Each arm of a tray-carrying robot plugs into the shoulders sideways, after the torso cover is on. This part is the plug. Two per robot, 400 a year.

Datum: the robot's middle plane, on the shoulder axis. The shoulder bar is a steel tube, 27.15 mm square inside, with its mouth at 60. An M5 screw stands upright through it at the middle and serves as the inner stop. M6 x 35 screws reach in from above at 12 and 26, through 8.3 mm of cup floor and bar wall; no tool gets in from below.

At the outer end stands the arm's steel upright, 25.4 mm square, with its near face at 155.3.

The arm's share of trays and payload is 84 N, acting 168 out and 293 ahead of the axis. The tubes scatter a little in size and have a weld seam inside, but the arm must not wobble.

The load twists this part more than it bends it: 84 N x 0.293 m = 24.6 N m of torsion, against 84 x 0.108 = 9.1 N m of bending at the bar's mouth. A closed square tube suits both. I take 25.4 x 3 mm in S235, sawn square at both ends; the torsion makes only 8 N/mm² in it. It is welded to the upright.

In the bar it has 1.75 mm of play, enough for the tubes' scatter and the weld seam. The two M6 screws take the wobble out by drawing the stub up against the bar's upper wall. The flat there reaches 8.7 mm to each side, so the twist asks for 24.6 / 0.0087 = 2.8 kN of clamping, 1.4 kN a screw. The bar must be built in with its weld seam facing down: in the upper wall, the stub would rock on it.

No nut can be held from below, so the stub itself is tapped. The threads run through both walls, 6 mm in all, which is why the wall is 3 mm. The length is 152.7 mm, and the inner end stops at the M5 screw.

CAD program (build123d, mm):

```python
"""Arm stub. It lies along z, with +y upward in the robot; z = 0 is its inner end, 2.6 from the robot's middle plane."""

from build123d import *

TUBE_R = 4
STUB = 25.4
HEAVY_WALL = 3
BAR_SCREW_XS = (12, 26)
STUB_X = 2.6  # from the robot's middle plane to the inner end, which stops at the upright M5 screw
CORE_X = 168
POST = 25.4
BACK = Vector(0, 1, 0)
UP = Vector(0, 0, 1)


def pierce(planes, d, depth=8):
    """Holes through a shell, each square to its face."""
    with Locations(*planes):
        Cylinder(d / 2, 2 * depth, mode=Mode.SUBTRACT)


def tube(size, wall, low, high, low_mitre=0.0, high_mitre=0.0):
    """A square tube along z. A mitre lengthens its +y side at the top, and shortens it at the bottom."""
    with BuildPart() as p:
        with BuildSketch(Plane.XY.offset(low - size)):
            RectangleRounded(size, size, TUBE_R)
            RectangleRounded(size - 2 * wall, size - 2 * wall, TUBE_R - wall, mode=Mode.SUBTRACT)
        extrude(amount=high - low + 2 * size)
        split(bisect_by=Plane((0, 0, low), z_dir=UP.rotate(Axis.X, low_mitre)))
        split(bisect_by=Plane((0, 0, high), z_dir=UP.rotate(Axis.X, high_mitre)), keep=Keep.BOTTOM)
    return p.part


STUB_L, STUB_HOLES = CORE_X - POST / 2 - STUB_X, [x - STUB_X for x in BAR_SCREW_XS]
size = STUB
wall = HEAVY_WALL
length = STUB_L
holes = {6: STUB_HOLES}

with BuildPart() as p:
    add(tube(size, wall, 0, length))
    for d, zs in holes.items():
        pierce([Plane((0, 0, z), z_dir=BACK) for z in zs], d, size)

result = p.part
```
